Three current transformers per soft starter measure the motor current, so we need 60,000 cores a year. Please design the core.

The primary is a single copper bar through the middle, with 18 A running and 72 A during a 10 s start, at 50 or 60 Hz. The secondary has 1000 turns of 0.14 mm enamelled wire, wound directly on the core. Allow 1 mm for it on every side. It has about 28 ohm and so uses up 2 V at 72 mA; tell us how much voltage you leave for the measuring resistor.

The wound core is potted in a round cup, 24.8 mm inside at the floor, with a 13.2 mm tube standing in its centre. Resin fills the cup 12 mm deep and must surround the sides and cover the top of the winding.

A closed ring suits a primary that is one straight bar: the flux runs round it without an air gap, so little of the measured current is lost in magnetising. The ring is wound from 0.23 mm grain-oriented strip. The grain then follows the flux all the way round, and thin layers keep eddy currents small. It is annealed after winding and sealed with resin.

The cup decides the size. At 21.5 mm outside, 16.5 mm inside and 8 mm high, the core with its 1 mm of wire measures 23.5 / 14.5 x 10 mm. That leaves about 0.65 mm for resin at the cup's wall and at the tube, and 2 mm above.

The section is 2.5 x 8 = 20 mm². About 95% of it is steel, so 19 mm²; the rest is the strip's coating and the gaps between the layers. At 1.5 T and 50 Hz the winding can give 4.44 x 50 x 1000 x 19e-6 x 1.5 = 6.3 V. Less the 2 V in the wire, about 4.3 V is left for the measuring resistor at 72 A.

The model, in build123d:

```python
"""Transformer core."""

from math import radians, tan
from build123d import *

CT_CORE = (16.5, 21.5)
CT_CORE_H = 8
CUT = Mode.SUBTRACT


def peg(d, z, draft=0, on=Plane.XY, mode=Mode.ADD):
    """A circle drawn at z[0] and extruded to z[1], narrowing by the draft."""
    height = abs(z[1] - z[0])
    solid = Solid.make_cone(d / 2, d / 2 - height * tan(radians(draft)), height) if draft else Solid.make_cylinder(d / 2, height)
    add(on.location * Location((0, 0, z[0]), (180 * (z[1] < z[0]), 0, 0)) * solid, mode=mode)


outside = CT_CORE[1]
bore = CT_CORE[0]
height = CT_CORE_H

with BuildPart() as ring:
    peg(outside, (0, height))
    peg(bore, (0, height), mode=CUT)

result = ring.part
```
